Design the frame that holds a balance's touch screen on its sloping housing. Datum: middle of the crease above the screen, x right, y up the slope, z out of the slope, with the glass's top face at z = 0.

- Cover glass: 212.4 mm wide, 2 mm thick, from y = −20.2 to −139, with front corners of 8 mm radius, on 0.5 mm tape. Above it the frame itself closes the surface, up to the crease.
- Display: 165 × 100 × 5.7 mm, centred at y = −80.5, hanging from the same tape.
- Housing: its bearing face is at z = −4.5, a rim 1.5 mm wide round the display's opening of 168 × 102 mm, centred at y = −80.5, with sealing tape round it. Wells at (±95, −30) and (±95, −129) are 7 mm wide at their floor, z = −12. The floor is 2 mm thick with a 3.4 mm hole, reached from inside.

A finger or fist presses the glass with up to 50 N at y = −78. It is wiped with water and ethanol, and 4,000 are made yearly.

At 4,000 a year the frame is injection moulded in PC-ABS, with everything drawn one way and no slides.

Under the glass it is a plate 2 mm thick, which with the tape and the 2 mm glass fills the 4.5 mm height. Above y = −20 it rises to the full height, so that its top is flush with the glass. This band is hollowed from below to a 2 mm top, since a solid 4.5 mm bar would sink.

The window is 166 × 101 mm and leaves the display 0.5 mm all round. That keeps an 8 mm strip at the front.

Four bosses, 6.2 mm across at the tip, reach to 0.1 mm above the well floors, so the frame rests on its bearing face and not on them. Tapping screws of 2.9 mm enter from inside and leave the front clean. Their bores stop 1.4 mm under the plate's top face.

CAD program (build123d, mm):

```python
"""Display frame."""

import math
from build123d import *

FACE_W = 212.4
FACE_L = 139
FACE_R = 8
DRAFT = 0.8
BAND, GLASS_T, TAPE_T, FRAME_T = 20, 2, 0.5, 2
FRAME_H = GLASS_T + TAPE_T + FRAME_T
PANEL_W = 165
PANEL_L = 100
PANEL_Y = -80.5
FRAME_SCREWS, WELL_Z = [(x, y) for x in (-95, 95) for y in (-30, -129)], -12
UP = (Align.CENTER, Align.CENTER, Align.MIN)
DOWN = (Align.CENTER, Align.CENTER, Align.MAX)


def tan(degrees):
    return math.tan(math.radians(degrees))


def at_height(points, z):
    return [(x, y, z) for x, y in points]


def across(points):
    """A side view (y, z), run right across the product."""
    return Solid.extrude(Face(Wire.make_polygon([(-200, y, z) for y, z in points])), (400, 0, 0))


def peg(d, h, draft=1, mode=Mode.ADD):
    """A drafted boss or core pin, d across at its tip, which lies at the place given; it widens over h, up or down."""
    root = d / 2 + abs(h) * tan(draft)
    if h > 0:
        Cone(d / 2, root, h, align=UP, mode=mode)
    else:
        Cone(root, d / 2, -h, align=DOWN, mode=mode)


def face_corners(top):
    """The display face from its front edge up to y = top: x, y and radius."""
    return [(-FACE_W / 2, -FACE_L, FACE_R), (FACE_W / 2, -FACE_L, FACE_R), (FACE_W / 2, top), (-FACE_W / 2, top)]


def face_outline(top):
    with BuildSketch() as outline:
        Polygon(*[corner[:2] for corner in face_corners(top)], align=None)
        fillet(outline.vertices().group_by(Axis.Y)[0], FACE_R)
    return outline.sketch


outline = face_outline(-0.4)
with BuildPart() as frame:
    with BuildSketch(Plane.XY.offset(-FRAME_H)):
        add(outline)
    extrude(amount=FRAME_H, taper=DRAFT)
    add(across([(-200, FRAME_T - FRAME_H), (-BAND, FRAME_T - FRAME_H), (-BAND + 0.1, 1), (-200, 1)]), mode=Mode.SUBTRACT)
    with BuildSketch(Plane.XY.offset(-FRAME_H)):
        with Locations((0, -BAND / 2)):
            RectangleRounded(FACE_W - 2 * FRAME_T, BAND - 2 * FRAME_T, 2)
    extrude(amount=FRAME_H - FRAME_T, taper=3, mode=Mode.SUBTRACT)
    with Locations((0, PANEL_Y, -FRAME_H)):
        Box(PANEL_W + 1, PANEL_L + 1, 2 * FRAME_H, mode=Mode.SUBTRACT)
    with Locations(*at_height(FRAME_SCREWS, WELL_Z + 0.1)):
        peg(6.2, -FRAME_H - WELL_Z)
    with Locations(*at_height(FRAME_SCREWS, 0.6 - FRAME_H)):
        peg(2.25, WELL_Z + FRAME_H - 0.6, 0.5, Mode.SUBTRACT)

result = frame.part
```
